When a 7 kg battery is lowered into a drone's plastic bay, its corners strike the side walls near the top, many times a day. This plate protects the spot on each wall. The wall is 3 mm thick and has four 3.4 mm holes on a 28 mm square; from that square's centre the wall's upper edge is 21 mm away. The seated battery's head stands 3.6 mm from the wall at the tightest point of this spot, so nothing may stand further in than that. Fixings can be reached from outside the bay. Rain and spray get in. With two per aircraft, 10,000 are made a year.

There is only 3.6 mm between wall and battery, and screw heads on the inside would take room from the plate and catch the battery. The plate therefore carries the threads, and the screws come from outside through the wall.

It is 2.5 mm thick, which leaves 1.1 mm to the battery. An M3 x 5 screw passes the 3 mm wall and engages 2 mm, four turns, without standing proud. Plated steel would wear longer but rust at scratches; 5052-H32 sheet takes knocks and damp, and is light.

The blank is 38 mm square. Its upper edge ends 2 mm below the wall's, close to where the battery strikes first, and 5 mm of metal lies outside the thread centres. Corners of 4 mm radius and tumbled edges take off the sharpness, but a square upper edge would be a ledge that stands 2.5 mm in from the wall, and a battery lowered close to the wall would land on it. That edge therefore has a bevel of 2 mm x 45° on the battery's side, which leaves a step of 0.5 mm at the wall and 1.5 mm of full thickness above the upper threads. The square of screws would also take the plate turned, so it is fitted with the bevel uppermost and facing the battery. It is blanked, then bevelled, drilled and tapped in a jig, and anodised.

The model, in build123d:

```python
"""Wear plate."""

import math
from build123d import *

PITCH = {3: 0.5, 4: 0.7, 5: 0.8, 6: 1, 8: 1.25}  # ISO 261 coarse
UP = (0, 0, 1)
SIDES = (-1, 1)


def tan(degrees):
    return math.tan(math.radians(degrees))


def corners(size, at=(0, 0)):
    return [(at[0] + i * size[0] / 2, at[1] + j * size[1] / 2) for i in SIDES for j in SIDES]


def rect(w, h, r=0, *at):
    with BuildSketch() as sketch:
        with Locations(*(at or [(0, 0)])):
            RectangleRounded(w, h, r) if r else Rectangle(w, h)
    return sketch.sketch


def outline(points, r=0, inset=0):
    """A polygon, drawn in by inset, with its corners rounded."""
    area = sum(a[0] * b[1] - a[1] * b[0] for a, b in zip(points, [*points[1:], points[0]]))
    with BuildSketch() as sketch:
        Polygon(*(points if area > 0 else points[::-1]), align=None)
        if inset:
            offset(amount=-inset, kind=Kind.INTERSECTION)
        if r:
            fillet(sketch.vertices(), r)
    return sketch.sketch


def pad(sketch, z0, z1, draft=0, on=Plane.XY, mode=Mode.ADD):
    """Extrudes a sketch from z0 to z1 above a plane; with draft it narrows toward z1."""
    solid = extrude(sketch, abs(z1 - z0), dir=UP, taper=draft, mode=Mode.PRIVATE)
    add(on.location * Pos(0, 0, z0) * (solid if z1 > z0 else solid.mirror(Plane.XY)), mode=mode)


def tapped(at, along, size, depth):
    return {"at": tuple(at), "along": tuple(along), "d": round(size - PITCH[size], 1), "depth": depth + 3 * PITCH[size], "tap": size, "tap_depth": depth}


def drill(holes):
    """Drilled holes with their 118 degree points; threads plain, at the major diameter."""
    tools = []
    for h in holes:
        r, depth = h["d"] / 2, h["depth"]
        mouth = [(r, h["tap_depth"]), (h["tap"] / 2, h["tap_depth"]), (h["tap"] / 2, -0.5)] if "tap" in h else [(r, -0.5)]
        if "countersink" in h:
            mouth = [(r, h["countersink"] / 2 - r), (h["countersink"] / 2 + 0.5, -0.5)]
        bit = revolve(Plane.XZ * outline([(0, -0.5), (0, depth + r / tan(59)), (r, depth), *mouth]), Axis.Z, mode=Mode.PRIVATE)
        tools.append(Plane(h["at"], z_dir=h["along"]).location * bit)
    add(tools, mode=Mode.SUBTRACT)


WEAR_PLATE = (38, 38)
WEAR_T = 2.5
WEAR_BEVEL = 2  # leads the battery in over the upper edge
WEAR_SCREWS = (28, 28)
WEAR_HOLES = [tapped((x, y, 0), UP, 3, WEAR_T + 1) for x, y in corners(WEAR_SCREWS)]


def wear_plate_blank():
    return rect(*WEAR_PLATE, 4)


with BuildPart() as plate:
    pad(wear_plate_blank(), 0, WEAR_T)
    top = WEAR_PLATE[0] / 2  # x points up the wall, z toward the battery
    bevel = [(top - WEAR_BEVEL - 1, WEAR_T + 1), (top + 1, WEAR_T - WEAR_BEVEL - 1), (top + 1, WEAR_T + 1)]
    pad(outline(bevel), -WEAR_PLATE[1], WEAR_PLATE[1], on=Plane.XZ, mode=Mode.SUBTRACT)
    drill(WEAR_HOLES)

result = plate.part
```
